Whoever fills our robot should see the liquid rise and know when to stop, with the power off. The tank's wall is translucent; the cover in front of it has a window 20 mm wide and 120 mm high with 6 mm corners. Design what closes that window from inside and shows the litres.

The datum is the window's centre. The 16 litre mark belongs 47 mm above it, and must stand out from the others. In this region the tank's inside area is about 75,000 mm². Marks should go down as far as the window shows.

The flat inner face of the cover is free for 11 mm round the window. There is no load but a finger's push and wiping with disinfectant. 300 a year.

One litre over 75,000 mm² is 13.3 mm of height. The marks stand 13.5 mm apart, which puts the lowest about 1 mm too low. From the 16 litre mark at +47 mm down to the window's lower edge at −60 mm there is room for eight marks, so the scale runs from 16 to 9 litres.

Clear acrylic, 2 mm thick, is cut and engraved by the same laser in one go. The marks can't wear off like print, and their place is tied to the pane's outline. They are 0.2 mm wide and 0.3 mm deep. Seven are 8 mm long; the full mark runs across the whole 20 mm, so it can't be mistaken.

Straight from the laser the pane wouldn't stand the wiping: heat leaves stress in its edge and in the marks, and a disinfectant with alcohol crazes acrylic there. So the panes are annealed before they are glued in, two hours at 80 °C, and cool slowly in the oven.

The pane measures 36 x 136 mm. That gives a lap of 8 mm all round for the adhesive, inside the free flat. Its corners are rounded by 6 mm.

CAD program (build123d, mm):

```python
"""Level pane. Annealed after the laser: two hours at 80 degrees C, then cooled slowly in the oven."""

from build123d import *

SHEET_T = 2
WINDOW, WINDOW_Z, PANE_LAP, PANE_CORNER = (20, 120), 563, 8, 6  # on the left side: the liquid shows through the tank's wall
TICKS, TICK, TICK_PITCH, FULL_Z = 8, (8, 0.2, 0.3), 13.5, 610  # a litre apart; the long one is 16 L
DOWN = (Align.CENTER, Align.CENTER, Align.MAX)


def rounded(length, width, corner):
    with BuildSketch() as outline:
        RectangleRounded(length, width, corner)
    return outline.sketch


PANE = (WINDOW[0] + 2 * PANE_LAP, WINDOW[1] + 2 * PANE_LAP)
PANE_TICKS = [(FULL_Z - WINDOW_Z - k * TICK_PITCH, TICK[0] if k else WINDOW[0]) for k in range(TICKS)]  # height and length

with BuildPart() as pane:
    extrude(rounded(*PANE, PANE_CORNER), amount=SHEET_T)
    for height, length in PANE_TICKS:
        with Locations((0, height, SHEET_T)):
            Box(length, *TICK[1:], align=DOWN, mode=Mode.SUBTRACT)

result = pane.part
```
